The left forearm of a poseable toy robot ends in a sprung fork that grips an 8 mm ball. We need the hand that clips into it: a closed mitten fist that reads clearly as a left hand, with a thumb.

Take the grip centre as datum. The fork's gap is 6.6 mm and its outside width 10.2 mm. The prongs end 4 mm beyond the datum towards the hand, and their edges lie up to 4 mm from the swing axis.

The wrist must swing at least 80° each way and twist all the way round. Owners pull the hand off by hand, with up to 20 N along the forearm. The grip surface must stay smooth. The toy is used indoors by ages six and up, so no sharp corners. We make 25 a year.

The fork asks for an 8 mm ball. I put it on a 4.2 mm stem, which passes through the 6.6 mm gap, and start the palm 4.8 mm from the ball's centre. That clears the prongs by 0.8 mm, both straight and at 90°.

The hand is a PETG filament print, lying on its back. The back of the hand and a small flat on the ball share one plane, 3.6 mm below the ball's centre, so a brim can tie them together. The stem lies along the layers, its strong direction: 20 N gives only 1.4 MPa.

The fist is 13 mm wide without the thumb and 12.4 mm long. A 5.5 mm palm rises to 8.5 mm at the curled fingers, with a rounded cushion between. The thumb leans 15° outward and 16° forward, steep enough to print without support. Its side makes the hand a left one. Finger tops are rounded to 2.5 mm, the thumb to 1.4 mm, and the sides are chamfered.

The model, in CadQuery:

```python
"""Left hand. A mitten fist, palm up, with the thumb toward +y."""

import cadquery as cq

BALL_D = 8
BALL_R = BALL_D / 2
BED = 3.6  # ball's centre down to the print bed, where the back of the hand and the ball's flat lie
STEM_D, STEM_BLEND = 4.2, 1
WRIST = 4.8  # ball to palm
HAND_L, HAND_W, HAND_EDGE = 12.4, 13, 0.6
PALM_T, PALM_R = 5.5, 2.5
FINGER_T, FINGER_H, FINGER_R, KNUCKLE = 5.4, 8.5, 2.5, 1.5
THUMB_X, THUMB_L, THUMB_W, THUMB_T, THUMB_R = 7.8, 10.2, 5.2, 4.4, 1.4
THUMB_OUT, THUMB_FORWARD = 15, 16
MOUND_X, MOUND_R = 9.6, 3.5  # the cushion of the palm
ON_BED = cq.Plane(origin=(0, 0, -BED), xDir=(1, 0, 0), normal=(0, 0, 1))


def ball(length):
    """A ball at the origin, with its stem along +x."""
    neck = cq.selectors.BoxSelector(
        (BALL_R / 2, -BALL_R, -BALL_R), (BALL_R, BALL_R, BALL_R), boundingbox=True
    )
    return (
        cq.Workplane("YZ")
        .circle(STEM_D / 2)
        .extrude(length)
        .union(cq.Workplane("YZ").sphere(BALL_R))
        .edges(neck)
        .fillet(STEM_BLEND)
    )


thumb = (
    cq.Workplane("XY")
    .box(THUMB_W, THUMB_T, 2 * THUMB_L)
    .edges()
    .fillet(THUMB_R)
    .rotate((0, 0, 0), (0, 1, 0), THUMB_FORWARD)
    .rotate((0, 0, 0), (1, 0, 0), -THUMB_OUT)
    .translate((THUMB_X, HAND_W / 2 - THUMB_R, -BED))
)

front = WRIST + HAND_L
finger_back = front - FINGER_T
palm_top = PALM_T - BED
finger_top = FINGER_H - BED

hand = (
    cq.Workplane("XZ")
    .moveTo(WRIST, -BED)
    .lineTo(front - KNUCKLE, -BED)
    .lineTo(front, KNUCKLE - BED)
    .lineTo(front, finger_top - FINGER_R)
    .tangentArcPoint((front - FINGER_R, finger_top), relative=False)
    .lineTo(finger_back + FINGER_R, finger_top)
    .tangentArcPoint((finger_back, finger_top - FINGER_R), relative=False)
    .lineTo(finger_back, palm_top)
    .lineTo(WRIST + PALM_R, palm_top)
    .tangentArcPoint((WRIST, palm_top - PALM_R), relative=False)
    .close()
    .extrude(HAND_W / 2, both=True)
    .faces("|Y")
    .edges()
    .chamfer(HAND_EDGE)
)

mound = (
    cq.Workplane("YZ", origin=(MOUND_X, 0, 0))
    .ellipseArc(HAND_W / 2 - HAND_EDGE, MOUND_R, 0, 180, startAtCurrent=False)
    .close()
    .revolve(360, (0, 0, 0), (1, 0, 0))
)

below_bed = cq.Workplane(ON_BED).rect(4 * HAND_L, 4 * HAND_L).extrude(-2 * THUMB_L)

result = (
    hand.union(thumb)
    .union(mound)
    .union(ball(WRIST + PALM_R))
    .cut(below_bed)
)
```
